Design the frame that closes the top of a small satellite's bus and carries its gas tanks. Datum: the long axis, with z = 0 on the rails' top ends.

- Four angle rails, outer faces at 50, inner faces at 48. Each leg has M2 screws at z = -2.5, 35.5 and 39.3 from the face's centreline.
- An insulating deck lies at z = 7.5. On it stand four 8.5 square corner posts, flush with the rails, held through it by M2.5 screws from below at (±45.5, ±45.5). Each post has two 2 mm dowels, at (47.8, 43.3) and (43.3, 47.8) in its quadrant, 3.2 deep in your part.
- Four tanks, 0.21 kg each, stand on the deck at (±24, ±24). Their 9 mm bosses reach 1.5 below it.

Launch is 40 g. Cables pass through the middle, and a circuit board lies at z = -9.4, with screw heads 2.4 high on it at (±40, ±42.9). The outer corners slide in a dispenser. We need two a year.

The frame must carry four tanks at 82 N each (0.21 × 9.81 × 40) and still let cables through. I mill it from 6061-T6 and have it hard anodised, 0.025 mm thick, before it is fitted: bare outer corners can gall or cold-weld in the dispenser. The sixteen M2 threads and eight dowel holes are masked, as the coat would narrow them. It adds about 0.025 mm to the width of 100.

A 3.5 mm plate with an 82 mm square opening forms the rim. Two beams, 6 wide and 7.5 high, cross the opening under the tanks. Each beam carries 82 N at 17 mm from either end: 82 × 17 / (6 × 7.5² / 6) = 25 MPa. A ring of 20 mm round each boss gives the tank a seat, and its 11 mm hole clears the boss by 1 mm all round.

Corner blocks 8.5 square rise to the same 7.5, so posts and tanks share one level. Lugs hang 5.5 below the plate behind the rails and take both screws of each leg, with 4.5 mm of thread. They end 3.9 mm above the board and 1.5 mm above its screw heads.

CAD program (CadQuery, mm):

```python
"""Top frame. Hard anodised 0.025 thick after milling, with the M2 threads and the dowel holes masked."""

import cadquery as cq

HALF = 50  # CubeSat Design Specification: 100 across the rails
RAIL_FACE = 8.5  # CubeSat Design Specification: least width of a rail
RAIL_EDGE = 1  # CubeSat Design Specification: radius of a rail's edge
RAIL_WALL = 2
RAIL_Z1 = 164
FRAME = HALF - RAIL_WALL
CORNER = HALF - RAIL_FACE / 2
TOP_T, TOP_OPENING, TOP_BLOCK_H = 3.5, 82, 4
TOP_LUG, TOP_LUG_U, TOP_LUG_H, TOP_SCREW_U = (9.3, 4.5), 32, 5.5, 39.3
BEAM, TANK_SEAT = (6, 84), (20, 11)  # two beams with a ring under each tank carry the lower deck
POCKET_R = 4.5
SCREW_U = 35.5
CLIP_SCREW_Z = 161.5
POST_SCREW = 45.5
DOWEL_D = 2
DOWEL_SEAT = 3.2
TANK_AT = 24
POST_DOWELS = [(47.8, 43.3), (43.3, 47.8)]
CLEAR = {2: 2.2, 2.5: 2.7, 3: 3.2}


def corners(distance):
    return [(sx * distance, sy * distance) for sx, sy in ((-1, -1), (1, -1), (1, 1), (-1, 1))]


def both(u, *rest):
    return [(-u, *rest), (u, *rest)]


def post_dowels():
    """Two under each tank post keep it in line with the rail."""
    return [(sx * x, sy * y) for sx, sy in corners(1) for x, y in POST_DOWELS]


opening = (
    cq.Workplane("XY")
    .rect(TOP_OPENING, TOP_OPENING)
    .extrude(TOP_T)
    .edges("|Z")
    .fillet(POCKET_R)
)

beams = (
    cq.Workplane("XY")
    .pushPoints(both(TANK_AT, 0))
    .rect(*BEAM)
    .extrude(TOP_T + TOP_BLOCK_H)
    .pushPoints(corners(TANK_AT))
    .circle(TANK_SEAT[0] / 2)
    .extrude(TOP_T + TOP_BLOCK_H)
    .pushPoints(corners(TANK_AT))
    .circle(TANK_SEAT[1] / 2)
    .cutBlind(TOP_T + TOP_BLOCK_H)
)

frame = (
    cq.Workplane("XY")
    .rect(2 * HALF, 2 * HALF)
    .extrude(TOP_T)
    .pushPoints(corners(CORNER))
    .rect(RAIL_FACE, RAIL_FACE)
    .extrude(TOP_T + TOP_BLOCK_H)
    .edges("|Z and (>X or <X) and (>Y or <Y)")
    .fillet(RAIL_EDGE)
    .cut(opening)
    .union(beams)
    .faces(">Z")
    .workplane(origin=(0, 0, TOP_T + TOP_BLOCK_H))
    .pushPoints(corners(POST_SCREW))
    .hole(CLEAR[2.5])
    .pushPoints(post_dowels())
    .hole(DOWEL_D, DOWEL_SEAT + 1)
)

screws = (
    cq.Workplane("XZ", origin=(0, -FRAME, 0))
    .pushPoints(both(SCREW_U, CLIP_SCREW_Z - RAIL_Z1) + both(TOP_SCREW_U, CLIP_SCREW_Z - RAIL_Z1))
    .circle(2 / 2)
    .extrude(-TOP_LUG[1])
)
lugs = (
    cq.Workplane("XY")
    .pushPoints(both(TOP_LUG_U + TOP_LUG[0] / 2, TOP_LUG[1] / 2 - FRAME))
    .rect(*TOP_LUG)
    .extrude(-TOP_LUG_H)
    .cut(screws)
)
for side in range(4):
    frame = frame.union(lugs.rotate((0, 0, 0), (0, 0, 1), 90 * side))

result = frame
```
